Four uprights carry the frame of a small field carrier on its wheels. Heights are from the ground.

- The frame rests on the top, at 1,120 mm. An M8 screw comes down on the upright's axis, up to 21 mm deep.
- A low 40 × 40 rail butts against one side, centred at 110 mm. Its end screw has its head inside the upright and is turned with a 5 mm hexagon key from the opposite side.
- A wheel bracket takes M8 screws at 155, 230 and 305 mm; on the front pair also at 170 and 230 mm on the outer side.
- On the front pair a carrier slides between 925 and 1,045 mm and clamps anywhere. On the rear pair a bearing foot, M8 at 95 mm, centred at 990 mm, shifts 7 mm either way.
- Braces bolt on where assembly puts them.
- Bending: 950 N at 130 mm from the axis plus 1,060 N at 58 mm.
- Ground clearance at least 80 mm. Eight a year.

Several neighbours slide or are placed at assembly, so fixed holes won't do. A 40 × 40 slotted profile in 6063-T6 takes a nut at any height on all four sides, and matches the low rail's width.

It is sawn to 1,030 mm, which puts the foot 90 mm above the ground. The bending moment is 950 × 130 + 1,060 × 58 = 185,000 N mm. On this section's modulus of about 4,600 mm³ that is 40 MPa, far below the alloy's yield.

Only two features are machined. The 6.8 mm core is tapped M8 for 24 mm at the top, deeper than the screw reaches. A 7 mm hole runs right through, 20 mm above the foot, which is the low rail's centre. The 5 mm key passes through it to the screw head in the slot opposite. All four legs are the same piece, so none can be mixed up.

CAD program (CadQuery, mm):

```python
"""Leg. Its foot lies on z = 0, which is 90 mm above the ground."""

import cadquery as cq

PROFILE = 40
PROFILE_R = 4
SLOT = 8.2
SLOT_DEPTH = 12.2
LIP = 4.5
LIP_HOOK = 2.4
PROFILE_WALL = 1.8
SLOT_ROOM = 21
SLOT_FLOOR = 10.8
CORE = 6.8
CORE_TAP = 24  # depth of the M8 thread in an end
KEY_HOLE = 7  # lets the hexagon key reach a core screw
FRAME_TOP = 1160
LEG_FOOT = 90
LEG_TOP = FRAME_TOP - PROFILE
LEG_L = LEG_TOP - LEG_FOOT


def make_profile(length):
    half, lip, hook, room = PROFILE / 2, PROFILE / 2 - LIP, SLOT / 2 + LIP_HOOK, SLOT_ROOM / 2
    floor, skin = half - SLOT_DEPTH, half - PROFILE_WALL
    flank = [
        (SLOT / 2, half + 1),
        (SLOT / 2, lip),
        (hook, lip),
        (hook, skin),
        (room, skin),
        (room, floor + room - SLOT_FLOOR / 2),
        (SLOT_FLOOR / 2, floor),
    ]
    void = skin - room - PROFILE_WALL

    slot = (
        cq.Workplane("XY")
        .polyline([(-x, y) for x, y in flank] + flank[::-1])
        .close()
        .extrude(length)
    )
    voids = (
        cq.Workplane("XY")
        .rarray(2 * skin - void, 2 * skin - void, 2, 2)
        .rect(void, void)
        .extrude(length)
        .edges("|Z")
        .fillet(PROFILE_R - PROFILE_WALL)
    )
    profile = (
        cq.Workplane("XY")
        .rect(PROFILE, PROFILE)
        .extrude(length)
        .edges("|Z")
        .fillet(PROFILE_R)
    )
    for angle in (0, 90, 180, 270):
        profile = profile.cut(slot.rotate((0, 0, 0), (0, 0, 1), angle))
    return profile.cut(voids).cut(cq.Workplane("XY").circle(CORE / 2).extrude(length))


def make_leg():
    thread = cq.Workplane("XY", origin=(0, 0, LEG_L - CORE_TAP)).circle(8 / 2).extrude(CORE_TAP)
    key_hole = (
        cq.Workplane("XZ", origin=(0, 0, PROFILE / 2))
        .circle(KEY_HOLE / 2)
        .extrude(PROFILE, both=True)
    )
    return make_profile(LEG_L).cut(thread).cut(key_hole)


result = make_leg()
```
